A pellet stove's gear motor turns the fuel auger through this shaft at 1 rpm, either way, with 20 Nm at work and an estimated 45 Nm if a jam holds. The auger's tempered steel end enters from the front; it is 8 mm round with one flat, 7 mm over the flat and 40 mm long, and must be held lengthwise. Measured from the shaft's front face, porous bronze bushes of 12 mm bore lie at 1 to 7 mm and 22 to 28 mm, and shims 0.2 mm thick lie against their inner ends. Between the shims sits the steel gear wheel that drives the shaft; its hub is 20 mm across and its bore may take any form. The case ends at 28.5 mm, and only behind that can a key reach in from the side. 60,000 are needed a year, for warm, dusty air and no later lubrication.

An 8.1 mm bore inside 11.95 mm journals leaves a wall of only 1.9 mm. At 20 Nm its torsion is 20,000 x 5.98/1,579 = 76 MPa, but a keyway would cut most of the wall away. An involute spline therefore stands outside the journal, 12.4 mm across its roots and 16 mm across its tips. It fits inside the 20 mm hub, and its ends meet the shims and set the end float.

The bore's flat is loaded hardest. The auger bears on half its width, with 3 x 20,000/(35 x 2.65²), or about 240 MPa, at the edge, and some 550 MPa in a jam. So the shaft is turned from 16MnCr5, broached, hobbed, case-hardened and ground.

The first 2 mm of bore are round, so the auger can enter before its flat is lined up. An M4 thread through the flat's side, 34 mm from the front, takes a set screw 5.5 mm behind the case. That end stays soft for the thread.

The model, in CadQuery:

```python
"""Hollow shaft. Z runs toward the rear, and Z = 0 lies 3.5 mm behind the shaft's front face."""

import cadquery as cq
from math import acos, atan2, cos, degrees, pi, radians, sin, sqrt, tan


def polar(r, angle):
    return r * cos(radians(angle)), r * sin(radians(angle))


BACK = 22
WALL = 2
FLOOR = BACK - WALL
SCREW_D = 4
DRILL_POINT = 0.3
PRESSURE_ANGLE = 20
SHIM, FLOAT = 0.2, 0.15  # DIN 988 shim rings, and the play at each
GAP = SHIM + FLOAT
BORE_D, BORE_FLAT, BORE_LEAD = 8.1, 7.1, 2  # takes an 8 mm auger end of tempered steel with one flat
SHAFT_D, SHAFT_FRONT = 12, -3.5
SHAFT_REAR = 35
SET_SCREW_Z = 30.5
RUN = 0.05
CHAMFER = 0.3
FLANGE = 1.5
SPLINE_MODULE, SPLINE_TEETH, SPLINE_PLAY = 0.8, 18, 0.12
SPLINE_FRONT, SPLINE_REAR = WALL + FLANGE + GAP, FLOOR - FLANGE - GAP


def involute(module, teeth, thin=0):
    """A spur gear's outline with a tooth on +X; thin is taken off each tooth's thickness."""
    alpha, pitch = radians(PRESSURE_ANGLE), module * teeth / 2
    base, tip, root = pitch * cos(alpha), pitch + module, pitch - module * 1.25

    def flank(r, side, k=0):
        a = acos(min(1, base / r))
        half = degrees((pi / 2 - thin / module) / teeth + tan(alpha) - alpha - tan(a) + a)
        return polar(r, 360 * k / teeth + side * half)

    foot = root
    for _ in range(8):  # the root is one full radius, tangent to both flanks at their feet
        gap = pi / teeth - atan2(*flank(foot, 1)[::-1])
        lean = gap + acos(min(1, base / foot))
        foot = (root + foot * sin(gap) * (1 - sin(lean)) / cos(lean)) / cos(gap)
    start = max(base, foot)
    radii = [start + (tip - start) * (k / 4) ** 1.5 for k in range(5)]
    outline = cq.Workplane("XY").moveTo(*flank(foot, -1))
    for k in range(teeth):
        if start > foot:
            outline = outline.lineTo(*flank(start, -1, k))
        outline = (
            outline.spline([flank(r, -1, k) for r in radii[1:]], includeCurrent=True)
            .threePointArc(polar(tip, 360 * k / teeth), flank(tip, 1, k))
            .spline([flank(r, 1, k) for r in radii[-2::-1]], includeCurrent=True)
        )
        if start > foot:
            outline = outline.lineTo(*flank(foot, 1, k))
        outline = outline.threePointArc(polar(root, 360 * (k + 0.5) / teeth), flank(foot, -1, k + 1))
    return outline.close()


shaft = (
    cq.Workplane("XY", origin=(0, 0, SHAFT_FRONT))
    .circle((SHAFT_D - RUN) / 2)
    .extrude(SHAFT_REAR - SHAFT_FRONT)
    .edges("%CIRCLE")
    .chamfer(CHAMFER)
)

spline = (
    involute(SPLINE_MODULE, SPLINE_TEETH, SPLINE_PLAY)
    .extrude(SPLINE_REAR - SPLINE_FRONT)
    .translate((0, 0, SPLINE_FRONT))
)
shaft = shaft.union(spline)

flat_x = BORE_FLAT - BORE_D / 2
flat_y = sqrt((BORE_D / 2) ** 2 - flat_x**2)
bore = (
    cq.Workplane("XY", origin=(0, 0, SHAFT_FRONT))
    .moveTo(flat_x, -flat_y)
    .lineTo(flat_x, flat_y)
    .threePointArc((-BORE_D / 2, 0), (flat_x, -flat_y))
    .close()
    .extrude(SHAFT_REAR - SHAFT_FRONT)
)
shaft = shaft.cut(bore)

step = SHAFT_FRONT + BORE_LEAD
lead = (
    cq.Workplane("XZ")
    .polyline([(0, SHAFT_FRONT), (BORE_D / 2, SHAFT_FRONT), (BORE_D / 2, step), (0, step + DRILL_POINT * BORE_D)])
    .close()
    .revolve(360, (0, 0), (0, 1))
)
shaft = shaft.cut(lead)

set_screw = cq.Workplane("YZ").center(0, SET_SCREW_Z).circle(SCREW_D / 2).extrude(SHAFT_D)
shaft = shaft.cut(set_screw)

result = shaft
```
